Design the shaft that turns three rollers in a peristaltic pump head at up to 600 rpm. In mm forward of the head's rear face, ball bearings of 10 bore sit from 5 to 10 and from 40 to 45; two 3 mm discs with 12 mm bores carry the rollers' pins, with their inner faces at 14.5 and 35.5 and the pins' ends at 11.5 and 38.5. The rollers are 16 across on a radius of 15.5. Behind, an elastic slot 2.9 wide, from -10 to -1, drives the shaft with up to 1.9 N m; in front, a second head's tang, 3 thick and 10 wide, may later reach back to 42, through a face at 51. The tube presses across the shaft with 175 N, and may leak on it. Yearly need: 3,000.

Bearings, discs and drive must all run true to one axis, so the shaft is turned from bar and its fits are ground. 303 cuts well and stands a leaking tube.

The middle is 14 mm thick and 21 mm long. Its ends set the discs' spacing, and it clears the rollers by 15.5 - 8 - 7 = 0.5 mm. The disc seats are 12.03 mm, for a press fit. Each begins with a slight taper from 11.8 mm, so a disc reaches the pins' ends about 0.4 mm before it starts to grip and can still be turned to find them. The 10.004 mm journals end at the tapers' small ends, which stop the bearings.

The rear tang is 3 mm thick and 9 mm long. At 1.9 N m its shear stress is 1,900 / (0.27 × 10 × 3²) = 78 MPa, which 303 stands.

The front slot is 3.4 mm wide and ends at 41.5 mm, 0.5 mm beyond a second head's tang. It therefore runs under most of the front bearing, which costs some grip there.

CAD program (CadQuery, mm):

```python
"""Rotor shaft."""

import cadquery as cq

BACK_Z = 10
SPLIT_Z = 25
FRONT_Z = 40
ROLLER_L = 20
DISC_SEAT = 12
HUB_D = 14
LEAD_D = 11.8
LEAD_L = 2.2
MAIN_BEARING = (10, 19, 5, 12.9)
TANG, TANG_L, TANG_LEAD, SLOT, SHAFT_END, SHAFT_SLOT = 3, 9, 0.8, 3.4, 50, 8.5
DISC_GAP = ROLLER_L + 1
HUB = SPLIT_Z - DISC_GAP / 2, SPLIT_Z + DISC_GAP / 2
JOURNAL_D = MAIN_BEARING[0] + 0.004
SEAT_D = DISC_SEAT + 0.03

profile = [
    (0, -TANG_L),
    (JOURNAL_D / 2, -TANG_L),
    (JOURNAL_D / 2, BACK_Z),
    (LEAD_D / 2, BACK_Z),  # a disc finds its pins before it grips the seat
    (SEAT_D / 2, BACK_Z + LEAD_L),
    (SEAT_D / 2, HUB[0]),
    (HUB_D / 2, HUB[0]),
    (HUB_D / 2, HUB[1]),
    (SEAT_D / 2, HUB[1]),
    (SEAT_D / 2, FRONT_Z - LEAD_L),
    (LEAD_D / 2, FRONT_Z),
    (JOURNAL_D / 2, FRONT_Z),
    (JOURNAL_D / 2, SHAFT_END),
    (0, SHAFT_END),
]
shaft = (
    cq.Workplane("XZ")
    .polyline(profile)
    .close()
    .revolve(360, (0, 0, 0), (0, 1, 0))
    .faces("<Z or >Z")
    .edges()
    .chamfer(0.5)
)

flat = TANG / 2
tang_side = (
    cq.Workplane("YZ")
    .polyline([(flat - TANG_LEAD, -TANG_L), (HUB_D, -TANG_L), (HUB_D, 0), (flat, 0), (flat, TANG_LEAD - TANG_L)])
    .close()
    .extrude(HUB_D, both=True)
)
shaft = shaft.cut(tang_side).cut(tang_side.mirror("XZ"))

# takes the tang of a second head
slot = cq.Workplane("XY", origin=(0, 0, SHAFT_END - SHAFT_SLOT)).box(12, SLOT, SHAFT_SLOT, centered=(True, True, False))
shaft = shaft.cut(slot)

result = shaft
```
